This is the petrol tank for a long-range drone, 150 a year. It should hold about 4.5 litres and weigh little.

Datum: the middle of the bay's length and width, and the top of the rubber pad it rests on. The bay is 323 mm long between two bulkheads, and a rubber stop about 12 mm thick at each end bears on the middle of the tank's end wall. A ring frame surrounds the tank, 28 mm ahead of the middle. Its opening is 170 mm wide and 114 mm high with 33 mm corners, centred 54 mm above the pad. The tank slides in through it from one end. A strap holds it down across the middle.

All hoses pass through one rubber bung for a 25 mm hole in the top, 108.5 mm forward and 25 mm to the right. It sees petrol, vibration and 4 g. Some plastics swell in petrol, so mind the fit in the ring.

I need a closed vessel with one opening, a few hundred grams and 150 pieces a year. Rotational moulding gives that from one cheap two-part mould, without a seam to leak. A blow-moulding tool wouldn't pay back at this volume. HDPE stands petrol and shock, though it swells a little.

The body is 164 x 300 x 108 mm. That leaves almost 3 mm all round in the ring, for sliding it in and for swelling later. The long edges have a radius of 30 mm, which follows the ring's corners and lets the strap lie smoothly. The ends are rounded by 12 mm, so the powder fills them evenly and the middle of each end wall stays flat for its stop.

With 3 mm walls it holds 4.5 litres and weighs about 0.5 kg. The 25 mm hole for the bung is drilled after moulding, which gives it a clean edge to seal on.

The part in CadQuery (millimetres):

```python
"""Fuel tank. The origin is the middle of its body, 54 mm above the top of the pad; x points right, y forward, z up.

TANK_Y and the second figure of BUNG are measured from the wing's main spar, 8.5 mm ahead of the bay's middle.
"""

import cadquery as cq

TANK = (164, 300, 108)
TANK_Y = -8.5
TANK_R = 30
TANK_END_R = 12
TANK_WALL = 3
BUNG = (25, 100)
BUNG_D = 25


def tank_body(inset=0.0):
    width, length, height = (size - 2 * inset for size in TANK)
    return (
        cq.Workplane("XY")
        .box(width, length, height)
        .edges("|Y")
        .fillet(TANK_R - inset)
        .faces("<Y or >Y")
        .edges()
        .fillet(TANK_END_R - inset)
    )


bung_hole = (
    cq.Workplane("XY", origin=(BUNG[0], BUNG[1] - TANK_Y, TANK[2] / 2))
    .circle(BUNG_D / 2)
    .extrude(-2 * TANK_WALL)
)

tank = tank_body().cut(tank_body(TANK_WALL)).cut(bung_hole)

result = tank
```
